We need a mount that joins a small motor to the end of an arm, by hand and without glue. Origin: where the arm's axis (x, outward) meets the motor's (z, up).

The motor is a steel can, 7.0 mm in diameter and 20 mm long, shaft upward, with its front face at z = 5.5. The leads leave the bottom end. Seat and can together may scatter by 0.1 mm. It loses 1 W in hover and needs air. The propeller pulls it up with 0.28 N and twists it with 1.4 N mm; the hub, 3.2 mm across at its foot, starts at z = 6.5, and the blades sweep above z = 9.

The arm ends at x = -5. It is a cross, 7.5 mm over its ribs; the upright rib is 2.4 mm wide and narrows to 7.25 mm at the end. That joint is taken apart again, at 15 to 30 N. Another piece sits on the arm up to x = -15. Volume: 200,000 a year.

Lift pushes the motor upward, so it goes in from below and stops against four lugs on top. They leave a 5.8 mm opening round the shaft and end where the hub starts, and lift can only seat the can harder.

The bore is 12 mm long and 7.7 mm wide at the top. Sideways the can touches only three crush ribs, which close to 6.85 mm. Their 0.15 mm of interference is more than the 0.1 mm of scatter, so the loosest pair still grips. Air passes through the 0.35 mm gap between the ribs, and the can's lower 8 mm stand free.

I estimate 58 N to push the motor in and up to 75 N at the tightest, which is hard work for a thumb and must be tried.

Toward the arm there is an octagonal socket, 10 mm deep, from x = -15 to the arm's end. Two pads, 7.35 mm apart, grip the upright rib. About 1.1 mm of wall remains between socket and motor.

ABS, injection moulded: a core pin forms the motor bore, one slide the socket and another a small outer hole.

The model, in build123d:

```python
"""Motor holder. The origin is where the arm's axis meets the motor's."""

import math
from build123d import *

BEAM = 7.5  # over the ribs of every beam
PLAY = 0.1  # between the wall of a seat and what it takes
SLEEVE, SLEEVE_R = 10, 1.5  # across the flats round a socket, and the radius of its corners
CLUTCH, CLUTCH_W = 0.15, 2  # interference and width of the pads: 15 to 30 N to push on or pull off, under 1% of strain in the wall
SOCKET, SLEEVE_SOCKET = BEAM + PLAY, BEAM + 3 * PLAY  # the first only sets how far the sleeve runs into the barrel, the second is across the flats at the socket's mouth
RIB_FLANK, RIB_RAMP = 30, 1.25  # flank of the pads, and ramp of pads and crush ribs
HOLE = 1.4
LEAD_IN, SMALL_LEAD_IN = 0.5, 0.3
DRAFT = 0.5
HOLDER_L, HOLDER_BORE_L = 15, 10  # from the motor's axis to the socket's mouth, and depth of the socket
BARREL, BARREL_R, BARREL_UP, BARREL_DOWN, BARREL_EDGE = 10.5, 3, 5.5, 6.5, 0.3
CAN_RIBS, CAN_GAP = 3, 0.35  # the downwash cools the can through the gap between the ribs
CAN_GRIP, CAN_CREST, CAN_FLANK = 0.15, 0.05, 20  # interference, crest and flank of the ribs: the widest moulded seat still grips the smallest can, but whether a thumb can push it in must be tried
LUG_L, LUG_W, LUG_H, LUG_OPENING, LUG_DRAFT = 1.8, 3, 1, 5.8, 10
HOLDER_HOLE_X = -8
HOLDER_MOUTH = Plane((-HOLDER_L, 0, 0), x_dir=(0, 0, 1), z_dir=(-1, 0, 0))
MOTOR_D = 7


def octagon(flats, corner_radius=0):
    with BuildSketch(mode=Mode.PRIVATE) as outline:
        RegularPolygon(flats / 2, 8, major_radius=False, rotation=22.5)
        if corner_radius:
            fillet(outline.vertices(), corner_radius)
    return outline.sketch


def seat_rib(tip, crest, top, foot, flank=RIB_FLANK):
    """A rib along Z that points at the axis, with a crest of that width; it has a ramp above top."""
    sunk = 2 * LEAD_IN
    root = crest / 2 + sunk * math.tan(math.radians(flank))
    steps = [(tip + LEAD_IN, top + RIB_RAMP), (tip, top), (tip, foot)]
    with BuildSketch(mode=Mode.PRIVATE) as section:
        Polygon((0, crest / 2), (0, -crest / 2), (sunk, -root), (sunk, root), align=None)
    with BuildPart(mode=Mode.PRIVATE) as rib:
        loft([Pos(x, 0, z) * section.sketch for x, z in steps], ruled=True)
    return rib.part


def octagon_loft(steps):
    """Steps of size across the flats and height."""
    with BuildPart(mode=Mode.PRIVATE) as body:
        loft([Pos(0, 0, z) * octagon(flats) for flats, z in steps], ruled=True)
    return body.part


def opening(depth):
    """How much a drafted bore widens over that depth."""
    return 2 * depth * math.tan(math.radians(DRAFT))


def socket_bore(depth):
    """The room for a beam in a sleeve, from z = 0 down, with a lead-in; the two pads bear on the tips of the beam's spine."""
    pad = seat_rib((BEAM - CLUTCH) / 2, CLUTCH_W, -RIB_RAMP, -depth)
    with BuildPart(mode=Mode.PRIVATE) as bore:
        add(octagon_loft([(SLEEVE_SOCKET + LEAD_IN, 0), (SLEEVE_SOCKET, -LEAD_IN), (SLEEVE_SOCKET - opening(depth), -depth)]))
        with PolarLocations(0, 2):
            add(pad, mode=Mode.SUBTRACT)
    return bore.part


def motor_bore():
    """A drafted bore with three straight crush ribs that grip the 7 mm can; the can enters from below."""
    top = MOTOR_D / 2 + CAN_GAP
    foot = top + opening(BARREL_UP + BARREL_DOWN) / 2
    rib = mirror(seat_rib((MOTOR_D - CAN_GRIP) / 2, CAN_CREST, BARREL_DOWN - 2 * RIB_RAMP, -BARREL_UP, CAN_FLANK), Plane.XY, mode=Mode.PRIVATE)
    with BuildPart(mode=Mode.PRIVATE) as bore:
        with BuildSketch(Plane.XZ.rotated((0, 0, 180))):
            Polygon((0, -BARREL_DOWN), (foot + SMALL_LEAD_IN, -BARREL_DOWN), (foot, LEAD_IN - BARREL_DOWN), (top, BARREL_UP), (0, BARREL_UP), align=None)
        revolve(axis=Axis.Z)
        with PolarLocations(0, CAN_RIBS, 180):
            add(rib, mode=Mode.SUBTRACT)
    return bore.part


lean = 2 * math.tan(math.radians(2 * DRAFT))
levels = [(-BARREL_DOWN, BARREL_EDGE), (BARREL_EDGE - BARREL_DOWN, 0), (0, 0), (BARREL_UP - BARREL_EDGE, 0), (BARREL_UP, BARREL_EDGE)]
with BuildPart() as holder:
    loft([Pos(0, 0, z) * octagon(BARREL - abs(z) * lean - 2 * edge, BARREL_R) for z, edge in levels], ruled=True)
    extrude(HOLDER_MOUTH * octagon(SLEEVE, SLEEVE_R), amount=SOCKET / 4 - HOLDER_L)
    add(motor_bore(), mode=Mode.SUBTRACT)
    with BuildSketch(Plane.XY.offset(BARREL_UP)):  # four lugs stop the can against the thrust
        with PolarLocations(LUG_OPENING / 2, 4):
            Rectangle(LUG_L, LUG_W, align=(Align.MIN, Align.CENTER))
    extrude(amount=LUG_H, taper=LUG_DRAFT)
    add(HOLDER_MOUTH * socket_bore(HOLDER_BORE_L), mode=Mode.SUBTRACT)
    with Locations((HOLDER_HOLE_X, 0, SLEEVE / 2)):
        Hole(HOLE / 2, SLEEVE / 4)
    with Locations(Plane.YZ.offset(BARREL / 2)):
        Hole(HOLE / 2, BARREL / 4)

result = holder.part
```
